We need a threaded seat for the umbilical connector on top of a crawler's pressure hull, five a year. Heights count from the top of the hull's crown. The hull is 5 mm aluminium plate, curved to 124 mm outside radius, with an 18.3 mm hole at the crown. The connector has an M12 x 1.5 thread 16 mm long, a 19 mm hexagon, and an O-ring in its underside that reaches out to 16.6 mm diameter. It stands 21 mm high; its plug adds 22 mm and needs 8 mm more to lift off. The carrying handle passes 63 mm above the crown. The joint must hold 2 bar of sea water for good. Cable pull is taken elsewhere, so the seat bears only pressure and the tightening of the connector.

The O-ring needs a flat face, and the hull is curved: across 24 mm its crown falls by 12² / (2 x 124) = 0.6 mm. So the boss has a flange 24 mm across and 2.5 mm high, wider than the 21.9 mm over the hexagon's corners. The weld round it fills the gap to the hull.

Five millimetres of hull wall would hold only three turns of M12 x 1.5. An 18 mm spigot reaches 13.5 mm down through the hole and makes the boss 16 mm long, so the connector's whole thread is held, with 3 mm of wall round it.

It is turned from 6061-T6 bar, which welds to the aluminium hull. The O-ring's face is turned 0.5 mm too high, and is skimmed to 2.5 mm after welding; the thread is cut square to it in the same setting, when heat can no longer distort either. The seat takes 2.5 mm of the 12 mm that the plug leaves free under the handle.

CAD program (build123d, mm):

```python
"""Socket boss."""

from build123d import *

EDGE = 0.5
SOCKET_M = 12
SOCKET_THREAD = 16
BOSS_H = 2.5
SOCKET_BOSS_OUT = (BOSS_H - SOCKET_THREAD, (18, 0), (24, BOSS_H))


def contour(profile, inside=False, edge=EDGE):
    """The (diameter, z) corners of a turned profile, with its outer edges chamfered; the floors of bores stay square."""
    z, steps, sign, points = profile[0], profile[1:], -1 if inside else 1, []
    for k, (d, end, *cone) in enumerate(steps):
        beside = [steps[k - 1][::2][-1] if k else None, steps[k + 1][0] if k + 1 < len(steps) else None]
        rises = [sign * (d - other) / 2 if other else min(d, 4) for other in beside]
        rises = [0 if cone or inside and rise > 4 else rise for rise in rises]
        low, high = (round(max(min(edge, rise / 3, (end - z) / 3, d / 10), 0), 1) for rise in rises)
        points += [(d - 2 * sign * low, z), (d, z + low), (cone[0] if cone else d, end - high), (cone[0] if cone else d - 2 * sign * high, end)]
        z = end
    return list(dict.fromkeys(points))


def half_section(outside, inside=None, grooves=()):
    """The sketch that a turned piece is revolved from. An inside that starts above the piece's end is a flat-bottomed bore."""
    outer = contour(outside)
    inner = contour(inside, True) if inside else [(0, outer[-1][1])]
    if not inside:
        inner = [(0, outside[0])] + inner
    elif inside[0] > outside[0]:
        inner = [(0, outside[0]), (0, inside[0]), (inside[1][0], inside[0])] + inner[2:]
    with BuildSketch(Plane.XZ) as section:
        Polygon(*[(d / 2, z) for d, z in outer + inner[::-1]], align=None)
        for d, start, end in grooves:
            with Locations((d / 2, start)):
                Rectangle(10, end - start, align=Align.MIN, mode=Mode.SUBTRACT)
    return section.sketch


with BuildPart() as boss:
    revolve(half_section(SOCKET_BOSS_OUT), Axis.Z)
    Hole(SOCKET_M / 2)

result = boss.part
```
